Datum: motor axis and the stator's rear face; angles from the lead side.

- Insulates the coil ends on eight poles, 6.4 mm wide at 45°, and guides the wire between poles. Wire: 0.6 mm, two phases that must not cross in contact.
- Slots between the poles have backs 25 mm from the axis. Their 0.2 mm film linings stand out 1 mm and must be kept in.
- A winding needle passes between the poles from the bore, through slot mouths 1.9 mm wide.
- Four knurled pins, 1 × 7 mm, stand 25.3 mm from the axis at ±22.5° and ±67.5°, tips at 8.4 mm. Each takes two wraps of wire below a circuit board; a dip in solder strips the enamel and joins them.
- That board rests on this part at 6.5 mm.
- The surrounding cap leaves 18.7 to 26.3 mm from the axis (to its flats). On the lead side a rubber grommet's lip, 15.1 mm wide and 3 mm high from the steel, reaches in to 25.75 mm.
- Windings may reach 130 °C. 100,000 a year.

With this many small features at 100,000 a year, one moulding is the answer. PA6-GF30 stays stiff under wire tension and in the coils' heat. It melts at about 220 °C, well below the heat that strips the enamel, so the solder must reach only the wrapped pins, and briefly. The inner lip and the other four posts stand at 6.5 mm, 2.1 mm above the pin posts, and a flat bath would melt them: a narrow solder nozzle must rise to each pin instead.

Bridges over the poles stand 2.1 mm high with 0.8 mm rounded edges, so the wire bends without nicking. Pads hold the rim 1.2 mm off the steel, which leaves room for the film's 1 mm ends and traps them. Eight tapered dowels, 2.4 mm across and 3 mm long, locate in the slots' outer corners. The rim's flats, 25.68 mm from the axis, clear the grommet's lip by only 0.07 mm, less than the dowels' 0.2 mm of play, so the two may touch; the rubber gives.

An inner lip, 19 to 20 mm from the axis, keeps the coils out of the bore and carries the board at 6.5 mm. Gaps in it let the needle through.

Wire runs round 2.7 mm posts, with height for each phase on its own level. The four pin posts stop at 4.4 mm, leaving 2.1 mm of bare pin below the board for the wraps. Their holes are 0.92 mm across and 3 mm deep, so the pins press in tight.

CAD program (build123d, mm):

```python
"""Rear insulator. With the posts that the wire runs round from pole to pole; four short ones take the terminals. The joint board lies on its lips."""

from functools import cache
from math import cos, radians, sin, tan
from build123d import *

POLES = 8
POLE_W, YOKE_IN, SHOE_BACK = 6.4, 25, 20  # the last two from the axis, to the flats of the slots
LEAD_IN = 0.3
LINER_T = 0.2
LINER_PLAY = 0.02
MOULDED_PLAY, PLASTIC_DRAFT, NEEDLE_GAP = 0.2, 1, 2.2
PAD_H, BRIDGE_H, BRIDGE_R = 1.2, 2.1, 0.8
RIM_WALL, RIM_H = 0.9, 2.9
LIP_IN = 19
LIP_OUT = 20
REAR_LIP_H = 6.5
DOWEL_D, DOWEL_L, POST_D, POST_H = 2.4, 3, 2.7, 4.4  # in the outer corner of each slot: a dowel below, a post above
TERMINAL_D = 1
TERMINAL_SUNK = 3
TERMINAL_TIGHT = 0.08
POLE_PITCH = 360 / POLES
LINED = LINER_PLAY + LINER_T
RIM_IN = YOKE_IN - LINED
RIM_OUT = RIM_IN + RIM_WALL
POST_R = (RIM_IN - MOULDED_PLAY - DOWEL_D / 2) / cos(radians(POLE_PITCH / 2))
ON_Z = (Align.CENTER, Align.CENTER, Align.MIN)


def turned(x, y, angle):
    """The point (x, y) turned about the motor's axis."""
    a = radians(angle)
    return x * cos(a) - y * sin(a), x * sin(a) + y * cos(a)


SLOT_ANGLES = [(k + 0.5) * POLE_PITCH for k in range(POLES)]
TERMINALS = [turned(POST_R, 0, (1.5 - k) * POLE_PITCH) for k in range(4)]  # A+, B+, A-, B-


def run(height, angle):
    """How far a drafted wall moves over its height."""
    return height * tan(radians(angle))


@cache
def insulator(lip_h):
    """A rim with a bridge over each pole, and a lip that keeps the coil out of the bore. It stands on pads
    between the ends of the liners, and eight dowels find the corners of the slots."""
    base, tall = Plane.XY.offset(PAD_H), lip_h - PAD_H
    lean = run(tall, PLASTIC_DRAFT)
    with BuildPart() as body:
        with Locations(base):
            Cone(LIP_OUT, LIP_OUT - lean, tall, align=ON_Z)
            Cone(LIP_IN, LIP_IN + lean, tall, align=ON_Z, mode=Mode.SUBTRACT)
        with BuildSketch(Plane.XY.offset(lip_h)):
            with PolarLocations(SHOE_BACK, POLES, POLE_PITCH / 2):
                Rectangle(POLE_W, NEEDLE_GAP + 2 * lean)
        extrude(amount=-tall, taper=PLASTIC_DRAFT, mode=Mode.SUBTRACT)
        with BuildSketch(base):  # rim, with a lug in each corner
            RegularPolygon(RIM_OUT, POLES, major_radius=False, rotation=POLE_PITCH / 2)
            RegularPolygon(RIM_IN, POLES, major_radius=False, rotation=POLE_PITCH / 2, mode=Mode.SUBTRACT)
            with PolarLocations(POST_R, POLES, POLE_PITCH / 2):
                SlotCenterToCenter(RIM_WALL, POST_D + 2 * MOULDED_PLAY)
        extrude(amount=RIM_H - PAD_H)
        for pole in range(POLES):
            with BuildSketch(Plane.YZ.rotated((0, 0, pole * POLE_PITCH)).offset(LIP_IN + lean)) as bridge:
                with Locations((0, PAD_H)):
                    Rectangle(POLE_W + 2 * LINED, BRIDGE_H - PAD_H, align=(Align.CENTER, Align.MIN))
                    fillet(bridge.vertices().group_by(Axis.Y)[-1], BRIDGE_R)
                    Rectangle(POLE_W - 2 * MOULDED_PLAY, PAD_H, align=(Align.CENTER, Align.MAX))
            extrude(amount=RIM_OUT - LIP_IN - lean)
        with Locations((0, 0, -DOWEL_L)):
            with PolarLocations(POST_R, POLES, POLE_PITCH / 2):
                Cone(DOWEL_D / 2 - run(DOWEL_L + PAD_H, PLASTIC_DRAFT), DOWEL_D / 2, DOWEL_L + PAD_H, align=ON_Z)
        chamfer(body.edges().group_by(Axis.Z)[0], 2 * LEAD_IN)
    return body.part


body = insulator(REAR_LIP_H)
with BuildPart() as rear:
    add(body)
    for angle in SLOT_ANGLES:
        tall = (POST_H if cos(radians(angle)) > 0 else REAR_LIP_H) - RIM_H
        with Locations((*turned(POST_R, 0, angle), RIM_H)):
            Cone(POST_D / 2, POST_D / 2 - run(tall, PLASTIC_DRAFT), tall, align=ON_Z)
    with Locations(*[(x, y, POST_H) for x, y in TERMINALS]):
        Hole((TERMINAL_D - TERMINAL_TIGHT) / 2, TERMINAL_SUNK)

result = rear.part
```
